Between the wheels on the right of a pool robot, the track's loop is open to the side. This part closes it and supports the track's two runs. 60,000 a year.

Datum in mm: x right from the middle, y forward, z up from the floor.
- Two bosses of the chassis, 7.6 across with 2.8 blind holes, end at x 113, at y −57 and 63, z 57.
- Wheel flanges: radius 53.8 about y −130, z 57; radius 48.8 about y 130, z 52. Their outer faces lie at x 146.
- The track reaches x 143.5. Stretched over the wheels, its inner faces lie at z 4.4 below, and above fall from z 108.6 at y −103 to 100.4 at y 109. Teeth stand 3 inward from them, x 117 to 140.
- Nothing beyond x 148.
- The lower run may press inward with 100 N, spread along it, when the robot is set down on an edge.
- Sun, chlorine, sand.

It shows and stands in the sun, so I mould it in ASA, as a shell with 2 mm walls.

Its outline fills the loop: straight edges just inside the two runs, and two arcs that clear the wheel flanges by 0.8 mm. The face lies at x 146.5, slightly bowed, with a shallow scoop. The shell's edge stops at x 141.5, outside the track's teeth. This edge, about 3 mm deep, is drawn without draft: to leave the mould cleanly it must narrow by 1° toward the face, inside and out, which takes 0.05 mm and only adds to the clearances.

The bosses lie far inside, at x 113. Two wells reach in to them, 7 mm wide at the floor to take a 6.6 mm screw head, with 2 mm under the head. So short screws do, and their heads are sunk.

Two rails run from y −72 to 80, one for each run. They reach in from the face to x 117, along the full width of the teeth and about 2 mm clear of them. With 100 N spread along one, its 1.7 mm root sees about 23 N/mm².

The part in CadQuery (millimetres):

```python
"""Right cover."""

import math
import cadquery as cq

TIGHT_COVE = 0.9
ROOT = 0.7
FAR = 200  # cutting bodies reach this far from the middle
CLEAR = 3.9
WHEELBASE = 260
REAR_R, FRONT_R = 57, 52  # over the lugs, and so the heights of the axles
REAR_Y, FRONT_Y = -WHEELBASE / 2, WHEELBASE / 2
RAKE = -math.degrees(math.atan((REAR_R - FRONT_R) / WHEELBASE))  # of the line through both axles
BAND = 2.8
LUG_H = 2.7
COG_X = 117
COG_H = 3
WHEEL_FLANGE = 2.3  # over the seat of the unstretched band
FACE_X = 147  # outer face of the wheels' hub caps; the cover's lies 0.5 further in
COVER_X, COVER_ENDS = 141.5, (-103, 109)  # its inner edge, y of its tips
COVER_SCREWS, COVER_BOSS_X = ((-57, 57), (63, 57)), 113  # y, z
COVER_SCOOP = (-58, 64, 35, 1.5)  # y of its ends, z, depth
WELL_DRAFT = 0.6


def tan(degrees):
    return math.tan(math.radians(degrees))


def turned(points, at):
    """An outline (length, radius) revolved about an axis that points to the right."""
    return cq.Workplane("XZ", origin=at).polyline(points).close().revolve(360, (0, 0, 0), (1, 0, 0))


def pins(x, d, length):
    """Round bodies on the axes of the cover's screws."""
    return cq.Workplane("YZ", origin=(x, 0, 0)).pushPoints(COVER_SCREWS).circle(d / 2).extrude(length)


def track_edge(y, inset):
    """Heights of the lower and the upper run, so far inside the tips of the lugs."""
    middle = REAR_R + (y - REAR_Y) * tan(RAKE)
    return inset, 2 * middle - inset


def cover_form(inset):
    (y0, y1), (a, b, scoop_z, deep) = COVER_ENDS, COVER_SCOOP
    edge = LUG_H + BAND + 0.7 + inset
    (low, high0), (_, high1) = track_edge(y0, edge), track_edge(y1, edge)
    face = FACE_X - 0.5 - inset
    form = (
        cq.Workplane("YZ", origin=(100, 0, 0))
        .polyline([(y0 + inset, low), (y1 - inset, low), (y1 - inset, high1), (y0 + inset, high0)])
        .close()
        .extrude(60)
    )
    section = (
        cq.Workplane("XZ")
        .moveTo(face - 2.4, 0)
        .threePointArc((face, REAR_R - 3), (face - 2.4, 2 * REAR_R - 6))
        .lineTo(0, 2 * REAR_R - 6)
        .lineTo(0, 0)
        .close()
        .extrude(FAR, both=True)
    )
    form = form.intersect(section)
    for y, r in ((REAR_Y, REAR_R), (FRONT_Y, FRONT_R)):
        clear = r - LUG_H - BAND + WHEEL_FLANGE + 0.8 + inset
        form = form.cut(turned([(90, 0), (90, clear), (face - 2.2, clear), (face + 0.5, clear + 12), (face + 0.5, 0)], (0, y, r)))
    scoop = [
        cq.Wire.makePolygon(
            [
                cq.Vector(x, y, scoop_z),
                cq.Vector(x + 3, y, scoop_z + 10),
                cq.Vector(x + 6, y, scoop_z),
                cq.Vector(x + 3, y, scoop_z - 30),
            ],
            close=True,
        )
        for y, x in ((a - 8, face + 0.3), ((a + b) / 2, face - 0.3 - deep), (b + 8, face + 0.3))
    ]
    form = form.cut(cq.Workplane(obj=cq.Solid.makeLoft(scoop, False)))
    for y, z in COVER_SCREWS:
        r = (7 + 1.8 * inset) / 2
        form = form.cut(turned([(0, 0), (0, r), (40, r + 40 * tan(WELL_DRAFT)), (40, 0)], (COVER_BOSS_X + 2 - inset, y, z)))
    return form


def make_right_cover():
    cover = cover_form(0).cut(cover_form(2))
    wells = pins(COVER_BOSS_X, 14, 35)
    room = cq.Workplane("XY", origin=(COVER_X, 0, 0)).box(FAR - COVER_X, 2 * FAR, FAR, centered=(False, True, False))
    cover = cover.intersect(room.union(wells))
    rear, front = [
        cq.selectors.BoxSelector((COVER_X + 2, y - 2, z - 2), (FACE_X - 1.5, y + 2, z + 2))
        for y, z in COVER_SCREWS
    ]
    cover = cover.edges(rear + front).fillet(TIGHT_COVE)  # behind the wells
    for k in (0, 1):  # rails that carry the track's runs
        inset = LUG_H + BAND + COG_H + 0.8
        ends = [(y, track_edge(y, inset + up)[k]) for y, up in ((-72, 0), (80, 0), (80, 1.7), (-72, 1.7))]
        rail = (
            cq.Workplane("YZ", origin=(FACE_X - 1, 0, 0))
            .polyline(ends)
            .close()
            .extrude(COG_X - FACE_X + 1, taper=0.55)
            .intersect(cover_form(1))
        )
        middle = track_edge(4, inset + 0.85)[k]
        roots = cq.selectors.BoxSelector((COVER_X, 0, middle - 1.2), (FACE_X, 8, middle + 1.2))
        cover = cover.union(rail).edges(roots).fillet(ROOT)
    return cover.cut(pins(COVER_BOSS_X - 1, CLEAR, 5))


result = make_right_cover()
```
